- Holds the disinfectant in which an ultrasonic atomiser works; about 2 litres, 3.2 at overflow.
- Datum: basin axis and the deck's top; the rear is +y.
- Hangs on six posts on a 129 mm radius: shoulders at height 179, above them 8 mm necks. A lid lies at 184, with a gasket between 115.5 and 124.8 mm radius.
- Inside, from the lid: the atomiser, to 89 mm radius and down to height 25, its screw heads to 22; a float switch, to 99 mm radius above height 66; a baffle, whose tongue reaches 104 mm radius at height 125, toward the rear.
- Outside: a board hood 113 mm from the axis, up to height 76.
- M12 hose fittings at heights 43 and 127, 16 and 53 degrees from the rear, both toward -x.
- Four deck screws at ±92, ±102 mm, with 14 mm heads, need a way 16 mm wide for a driver from above.
- Hypochlorous acid, chlorine dioxide. 300 a year, low tooling cost.

The liquid attacks metals, and a welded tub has seams to leak. I form the basin in one piece from PP, drawn over a raised tool, which costs little at 300 a year.

It is 165 mm deep with a 3 mm wall. Within the flange's rim, 616 cm² of sheet stretch to about 1,670, or 2.7 times, so I start from 8 mm sheet, which leaves 3 mm on average; 3 mm sheet would leave about 1 mm. The floor comes out thicker than the sides, and the flange is milled to 3 mm. Three degrees of draft let it off the tool: outside, the radius goes from 112 mm at the top to 103 at the floor. That passes the hood, and still leaves the float switch about 4 mm inside, and the baffle's tongue about 2 mm. The floor lies at height 20, 5 mm under the atomiser and 2 mm under its screw heads, and its edge is rounded to 12 mm.

The rim turns out to a flange of 140 mm radius, faced flat for the gasket. Six 8.5 mm holes slip over the posts' necks, so the flange rests on their shoulders. Four notches, 16 mm wide, let a driver reach the deck screws with the basin in place. Two 12.5 mm holes take the hose fittings.

The model, in FreeCAD:

```python
"""Basin. z counts from the floor: the deck's top is at z = 333. The front is -y, and an azimuth counts from it toward +x."""

import math
import FreeCAD as App
import Part
from FreeCAD import Vector

WALL = 3  # of the basin
POST_X = 92
POST_Y = 102
BASIN_R, BASIN_Z0, BASIN_Z1, BASIN_DRAFT, BASIN_EDGE, BASIN_FLANGE_R = 112, 350, 515, 3, 12, 140
DRIVER_NOTCH = 16  # in the flange over each deck screw, so that the deck comes off with the basin on it
LID_SCREW_R = 129
BASIN_POST_NECK = 8
DRAIN_AT = -164
DRAIN_Z = 376
OVERFLOW_AT = -127
OVERFLOW_Z = 460
SPOUT_HOLE = 12.5

X = Vector(1, 0, 0)
Z = Vector(0, 0, 1)


def tan(degrees):
    return math.tan(math.radians(degrees))


def polar(azimuth, r):
    return (r * math.sin(math.radians(azimuth)), -r * math.cos(math.radians(azimuth)))


def around(azimuth, r=0, z=0):
    """A place about the basin's axis whose -y points outward."""
    return App.Placement(Vector(*polar(azimuth, r), z), App.Rotation(Z, azimuth))


def facing(azimuth, r=0, z=0):
    """An upright plane that looks outward."""
    return around(azimuth, r, z) * App.Placement(Vector(), App.Rotation(X, 90))


def rounded(corners):
    """A face in the YZ plane through corners (u, v) or (u, v, radius)."""
    points = [Vector(0, c[0], c[1]) for c in corners]
    count = len(points)
    bends = []  # start, middle and end of the arc at each corner
    for i, corner in enumerate(corners):
        p = points[i]
        if len(corner) < 3 or corner[2] <= 0:
            bends.append((p, None, p))
            continue
        radius = corner[2]
        back = (points[i - 1] - p).normalize()
        ahead = (points[(i + 1) % count] - p).normalize()
        half = back.getAngle(ahead) / 2
        reach = radius / math.tan(half)
        inward = (back + ahead).normalize()
        bends.append((p + back * reach, p + inward * (radius / math.sin(half) - radius), p + ahead * reach))
    edges = []
    for i, (start, middle, end) in enumerate(bends):
        edges.append(Part.LineSegment(bends[i - 1][2], start).toShape())
        if middle is not None:
            edges.append(Part.Arc(start, middle, end).toShape())
    return Part.Face(Part.Wire(edges))


def turned(corners):
    """A solid of revolution about z through corners (r, z) or (r, z, radius), with its seam at the back."""
    return rounded(corners).revolve(Vector(0, 0, 0), Z, 360)


def four(x, y, at=(0, 0)):
    return [(at[0] + i * x, at[1] + j * y) for i in (1, -1) for j in (-1, 1)]


def circle_of(count, r):
    return [polar(360 * k / count, r) for k in range(count)]


POSTS = four(POST_X, POST_Y)
LID_SCREWS = circle_of(6, LID_SCREW_R)


def basin_room(wall=0):
    """The inside of the basin; with a wall, its outside."""
    foot = BASIN_Z0 + WALL - wall
    return turned([(0, foot), (BASIN_R - WALL + wall - (BASIN_Z1 - foot) * tan(BASIN_DRAFT), foot, BASIN_EDGE - WALL + wall), (BASIN_R - WALL + wall - wall * tan(BASIN_DRAFT), BASIN_Z1 - wall, 2 * WALL - wall),
                   (BASIN_FLANGE_R, BASIN_Z1 - wall), (BASIN_FLANGE_R, BASIN_Z1 + 1), (0, BASIN_Z1 + 1)])


FLANGE_HOLE = BASIN_POST_NECK + 0.5
SPOUTS = [facing(azimuth, BASIN_R - (BASIN_Z1 - z) * tan(BASIN_DRAFT), z) * App.Placement(Vector(), App.Rotation(X, BASIN_DRAFT)) for azimuth, z in ((DRAIN_AT, DRAIN_Z), (OVERFLOW_AT, OVERFLOW_Z))]


def driver_notches():
    """Slots that are round about the posts and run out past the flange's rim."""
    r = DRIVER_NOTCH / 2
    a, b, c, d = Vector(0, -r, 0), Vector(DRIVER_NOTCH, -r, 0), Vector(DRIVER_NOTCH, r, 0), Vector(0, r, 0)
    outline = Part.Wire([
        Part.LineSegment(a, b).toShape(),
        Part.LineSegment(b, c).toShape(),
        Part.LineSegment(c, d).toShape(),
        Part.Arc(d, Vector(-r, 0, 0), a).toShape(),
    ])
    notch = Part.Face(outline).extrude(Vector(0, 0, -WALL))
    places = [App.Placement(Vector(*at, BASIN_Z1), App.Rotation(Z, math.degrees(math.atan2(at[1], at[0])))) for at in POSTS]
    return [notch.transformed(place.toMatrix()) for place in places]


basin = basin_room(WALL).cut(basin_room())

flange_holes = [Part.makeCylinder(FLANGE_HOLE / 2, 3 * WALL, Vector(*at, BASIN_Z1 - 2 * WALL)) for at in LID_SCREWS]
basin = basin.cut(flange_holes)
basin = basin.cut(driver_notches())

spout_hole = Part.makeCylinder(SPOUT_HOLE / 2, 4 * WALL, Vector(0, 0, -2 * WALL))
basin = basin.cut([spout_hole.transformed(place.toMatrix()) for place in SPOUTS])

result = basin.removeSplitter()
Part.show(result)
```
